A pool robot has two baskets, each under its own lid. We need that lid, 40,000 a year. Measure from the robot's centre line and the deck's top face.

It hinges on two 6.9 mm pins on the side covers, 147.5 out and 20.2 down, and opens 124°. The covers' faces are 359.6 apart. Their crown, which the lid should continue, has a radius of 900 and peaks 9.5 above the deck.

Shut, the lid must hold down the basket's rim, which slopes 5° down outward from −0.3 at 46 out, round a mouth of 310 x 66, centred 90.5 out. Two sliding catches hold the lid: their noses lie 121 to 129 to each side, reach 6.3 from the centre line, and have their undersides 2.85 above the deck. A round water outlet of 70 in the middle stays free. The catches' knobs, 13 wide, stand up between the two lids. Two slots in the deck, 64 x 5 and 7 deep, centred 103 to each side and 27 out, take tongues of the lid. Below the lid, the end panel's top edge lies 158.6 out and 25.8 down.

Trapped air must leave as the robot sinks, but leaves must stay in. It lives in sun and chlorine.

This is a visible shell in the sun, so it is moulded in ASA with 2.5 mm walls. It is 358.4 wide, which leaves 0.6 mm to each cover.

A rib 1.6 thick follows a rectangle of 332 x 77, just outside the basket's mouth. Its lower edge is cut to the rim's 5° slope, so it lies on the rim all round. It doesn't squeeze the rim: the noses leave 0.05 mm over the tabs, and the hinge holes let the lid rise 0.2 mm, so the rim can lift by that much at most. Slits of 1.5 mm in its high side let the basket's air out and hold leaves back. Two notches in the lid's inner wall then pass that air on.

Two tabs reach to 0.5 mm from the centre line, so each catch's nose overlaps them by 5.8 mm. They are 2.5 thick and end just under the noses. A half-round notch of 86 mm clears the outlet.

The hinge holes are 7.3 mm, for 0.4 mm of play on the pins. They lie across the mould's draw, so a side pin forms each.

The model, in build123d:

```python
"""Lid, shut. x runs along the hinge and y outward, both from the robot's centre; z is the height over the pool's floor, with the deck's top face at 216."""

import math
from build123d import *

WALL = 2.5
DRAFT = 1
FINE_DRAFT = 0.6
RUN = 0.3  # running play of moulded pieces, on the diameter
TOP_Z, CROWN_R, SHOULDER_R = 225.5, 900, 42
FLANK_Y, FLANK_Z, FLANK_ANGLE = 178.5, 144, 67.5
KNEE_Z, KNEE_R, SKIRT_Z, SKIRT_R, SKIRT_CORNER_Y = 118, 80, 16.5, 33.5, 203.5
SKIN_INSET = 0.7  # lids and end panels lie this far inside the covers' rims
SKIN_X = 179.2
SKIRT_X = 213
RIB = 1.6
HULL_TOP = 213.5
RIM_SLOPE = 5
DECK_Z = HULL_TOP + WALL
DECK_Y = 46
SLOT_X = 103
SLOT_Y = 27
SLOT_L = 64
CATCH_X = 121
NOSE_L = 8.3
LID_GAP_Y, LID_NOTCH_D, LID_Z = 7, 86, DECK_Z + 0.3
HINGE_Y = 147.5
HINGE_Z = 195.8
HINGE_PIN_D = 7
LID_EDGE_ANGLE = -24
LID_FLANGE = [(0, LID_Z), (50, LID_Z), (126, 208), (139, 201), (142, 189), (151, 189)]
LID_SEAL, LID_TAB_L = (332, 77, 89), 6  # length, width and middle of the rib that holds the basket down
LID_BLEND, LID_LUG, LID_LUG_X, LID_LUG_Y = 2, (13, 11), 163, 20
LID_VENT_X, LID_VENT_W, LID_VENT_H = 112, 5, 5.8  # notches in the lid's wall, by which its air leaves
LID_SLITS_X, LID_SLIT_W = (60, 112, 150), 1.5  # in the rib's high side: they let the basket's air out and keep its leaves in
LID_TAB_X = CATCH_X + NOSE_L - LID_TAB_L / 2
BASKET_WALL = 2.2
ADD, CUT, KEEP = Mode.ADD, Mode.SUBTRACT, Mode.INTERSECT
MIDDLE = [(0, 0)]


def at_x(x):
    return Plane.YZ.offset(x)


def at_z(z):
    return Plane.XY.offset(z)


def tan(degrees):
    return math.tan(math.radians(degrees))


def polar(r, degrees, centre=(0, 0)):
    return centre[0] + r * math.cos(math.radians(degrees)), centre[1] + r * math.sin(math.radians(degrees))


def pairs(*places):
    """Each place and its mirror image."""
    return [(s * a, b) for a, b in places for s in (1, -1)]


def mirrored(half):
    """A whole outline from its right half."""
    return [*half, *((-p[0], *p[1:]) for p in reversed(half) if p[0])]


def discs(d, places=MIDDLE, bore=0):
    with BuildSketch() as sketch:
        with Locations(*places):
            Circle(d / 2)
            if bore:
                Circle(bore / 2, mode=CUT)
    return sketch.sketch


def slabs(length, width, r=0, places=MIDDLE):
    with BuildSketch() as sketch:
        with Locations(*places):
            RectangleRounded(length, width, r) if r else Rectangle(length, width)
    return sketch.sketch


def round_corners(sketch, points):
    for a, b, *r in points:
        if r:
            fillet(sketch.vertices().sort_by_distance((a, b, 0))[0], r[0])


def outline(points, grow=0):
    """A polygon; a third number rounds that corner."""
    with BuildSketch() as sketch:
        with BuildLine():
            Polyline(*(p[:2] for p in points), close=True)
        make_face()
        round_corners(sketch, points)
        if grow:
            offset(amount=grow, kind=Kind.INTERSECTION)
    return sketch.sketch


def arched(top, corners, inset=0):
    """A symmetric outline with an arc for its top; corners run down the right side."""
    points = mirrored(corners)
    with BuildSketch() as sketch:
        with BuildLine():
            Polyline(*(p[:2] for p in points))
            ThreePointArc(points[-1][:2], (0, top), points[0][:2])
        make_face()
        round_corners(sketch, points)
        if inset:
            offset(amount=-inset, kind=Kind.INTERSECTION)
    return sketch.sketch


def pad(plane, sketch, depth, draft=0, mode=ADD):
    """Extrudes a sketch from a plane; it narrows by the draft as it goes."""
    prisms = [extrude(face, abs(depth), taper=draft, mode=Mode.PRIVATE).solid() for face in sketch.faces()]
    add([plane * (prism if prism.center().Z * depth > 0 else prism.mirror(Plane.XY)) for prism in prisms], mode=mode)


def flank_y(z, at=FLANK_Y, angle=FLANK_ANGLE):
    return at - (z - FLANK_Z) / tan(angle)


def crown_corner(top, at=FLANK_Y, angle=FLANK_ANGLE):
    """Where the crown meets a flank."""
    z = top
    for _ in range(8):
        z = top - CROWN_R + math.sqrt(CROWN_R**2 - flank_y(z, at, angle) ** 2)
    return flank_y(z, at, angle), z


def silhouette(inset=0):
    return arched(TOP_Z, [(*crown_corner(TOP_Z), SHOULDER_R), (flank_y(KNEE_Z), KNEE_Z, KNEE_R), (SKIRT_CORNER_Y, SKIRT_Z, SKIRT_R)], inset)


def rim_z(y):
    """The hull's top edge, on which the baskets' rims lie."""
    return HULL_TOP - (y - DECK_Y) * tan(RIM_SLOPE)


def above_rim(lift=0):
    with BuildPart() as space:
        pad(at_x(-250), outline(mirrored([(DECK_Y, HULL_TOP + lift), (200, rim_z(200) + lift), (200, 300)])), 500)
    return space.part


def lid_body(wall=0):
    foot = HINGE_Z - 10
    with BuildSketch() as plan:
        with Locations((0, LID_GAP_Y + wall)):
            Rectangle(2 * (SKIN_X - wall), FLANK_Y, align=(Align.CENTER, Align.MIN))
        Circle(LID_NOTCH_D / 2 + wall, mode=CUT)
    with BuildPart() as body:
        pad(at_z(foot), plan.sketch, TOP_Z - foot, FINE_DRAFT)
        pad(at_x(-SKIRT_X), silhouette(SKIN_INSET + wall), 2 * SKIRT_X, mode=KEEP)
        if not wall:
            fillet([e for e in body.edges() if e.bounding_box().min.Z > DECK_Z and e.bounding_box().max.Y < DECK_Y], LID_BLEND)
    return body.part


def below_lid():
    edge = [polar(r, LID_EDGE_ANGLE, (HINGE_Y, HINGE_Z)) for r in (6, 12)]
    with BuildPart() as space:
        pad(at_x(-250), outline([(-50, LID_Z), *LID_FLANGE[1:], *edge, (250, edge[1][1]), (250, 100), (-50, 100)]), 500)
    return space.part


length, width, middle = LID_SEAL
with BuildPart() as lid:
    add(lid_body())
    add(lid_body(WALL), mode=CUT)
    add(below_lid(), mode=CUT)
    with BuildPart():
        pad(at_z(TOP_Z), slabs(length + RIB, width + RIB, 5, [(0, middle)]), -22, FINE_DRAFT)
        pad(at_z(TOP_Z), slabs(length - RIB - 0.4, width - RIB - 0.4, 3, [(0, middle)]), -22, -FINE_DRAFT, CUT)
        add(above_rim(BASKET_WALL), mode=KEEP)
        pad(at_z(HULL_TOP), slabs(LID_SLIT_W, 2 * WALL, places=pairs(*((x, middle - width / 2) for x in LID_SLITS_X))), TOP_Z - HULL_TOP, FINE_DRAFT, CUT)
        pad(at_z(LID_Z), slabs(*LID_LUG, 2, pairs((LID_LUG_X, LID_LUG_Y))), TOP_Z - LID_Z, -FINE_DRAFT)
        pad(at_z(LID_Z), slabs(LID_LUG[0] - 2 * RIB, LID_LUG[1] - 2 * RIB, 0.5, pairs((LID_LUG_X, LID_LUG_Y))), TOP_Z - LID_Z, FINE_DRAFT, CUT)
        pad(at_z(TOP_Z), slabs(SLOT_L - 20, RIB + 0.2, places=pairs((SLOT_X, SLOT_Y))), DECK_Z - 4 - TOP_Z, FINE_DRAFT)
        add(lid_body(WALL / 2), mode=KEEP)
    pad(at_z(LID_Z), slabs(LID_VENT_W, 2 * WALL + 2, places=pairs((LID_VENT_X, LID_GAP_Y + WALL / 2))), LID_VENT_H, DRAFT, CUT)
    pad(at_z(LID_Z), slabs(LID_TAB_L, LID_GAP_Y + 1, places=pairs((LID_TAB_X, LID_GAP_Y / 2 + 1))), WALL)
    pad(at_x(-SKIRT_X), discs(HINGE_PIN_D + RUN, [(HINGE_Y, HINGE_Z)]), 2 * SKIRT_X, mode=CUT)

result = lid.part
```
